A drain elbow with two screwed joints sits above a mains power supply inside a wet-process machine. Design what catches a leak there and leads it away. Volume: 50 a year.

Datum is the centre of three hanging hexagon posts, at the level of their lower ends. The posts are 7 mm across flats, on a radius of 43 mm, 120° apart, each with an M4 thread 12 mm deep from below. The elbow and its nuts stand at least 4 mm above that level. Seen from above they reach 29 mm forward, 28 mm back and 20 mm to either side. The power supply's top is 67 mm below the level.

The outlet is a push-in elbow with a G1/8 thread 4.5 mm long; it needs 20 mm of height under its seat. Its tube falls to the rear. Expect drips, not a stream: photoresist, IPA, TMAH or dilute HF at up to 50 °C.

The joints' farthest corner is √(29² + 20²) = 35 mm from the centre. A round mouth of 76 mm covers it and still clears the posts, whose corners come in to 39 mm. Round also suits the lathe: the tray is turned from PP rod, which stands these liquids.

The inside is a cone that falls 12 mm to the middle, about 20°, so drips run to the outlet. Below it, 8 mm of G1/8 thread take the elbow's 4.5 mm.

The rim is 96 mm across and 6 mm thick, with three 4.5 mm holes for M4 screws from below. Under the rim the body shrinks to 72 mm, which leaves the screw heads free. The tray is 20 mm deep; with the elbow it hangs down about 40 mm and stays 27 mm above the power supply.

CAD program (build123d, mm):

```python
"""Drip tray."""

import math
from build123d import *

CLEARANCE = {3: 3.4, 4: 4.5, 5: 5.5, 6: 6.6, 8: 9}
G18 = 9.73
PLATE_Z = 205
DRAIN_X = -70
TRAY_Y, TRAY_D, TRAY_MOUTH, TRAY_BODY, TRAY_H, TRAY_RIM_T, TRAY_DEPTH = 153, 96, 76, 72, 20, 6, 12  # drip tray under the drain's joints
HANGER_R = 43
HANGER_L = 90
HIGH = (Align.CENTER, Align.CENTER, Align.MAX)


def ring_of(radius, count, start=0):
    return [(radius * math.cos(a), radius * math.sin(a)) for a in (math.radians(start + 360 * k / count) for k in range(count))]


TRAY = Pos(DRAIN_X, TRAY_Y, PLATE_Z - HANGER_L)
HANGERS = [TRAY * Pos(x, y) for x, y in ring_of(HANGER_R, 3, 30)]


def contour(*corners):
    """A polygon; a third number rounds that corner."""
    with BuildSketch() as shape:
        with BuildLine():
            Polyline(*[c[:2] for c in corners], close=True)
        make_face()
        for c in corners:
            if len(c) == 3:
                fillet(shape.vertices().sort_by_distance((*c[:2], 0))[0], c[2])
    return shape.sketch


def turned(*corners):
    """A contour of (r, z), revolved about z."""
    section = contour(*corners)
    with BuildPart() as body:
        with BuildSketch(Plane.XZ):
            add(section)
        revolve(axis=Axis.Z)
    return body.part


def drill(places, d, depth):
    with Locations(*places):
        Cylinder(d / 2, depth, align=HIGH, mode=Mode.SUBTRACT)


with BuildPart() as tray:
    add(turned((G18 / 2, -TRAY_H), (TRAY_BODY / 2, -TRAY_H, 2), (TRAY_BODY / 2, -TRAY_RIM_T, 1), (TRAY_D / 2, -TRAY_RIM_T), (TRAY_D / 2, 0),
               (TRAY_MOUTH / 2, 0), (G18 / 2 + 1, -TRAY_DEPTH), (G18 / 2, -TRAY_DEPTH)))
    drill([TRAY.inverse() * place for place in HANGERS], CLEARANCE[4], TRAY_RIM_T)

result = tray.part
```
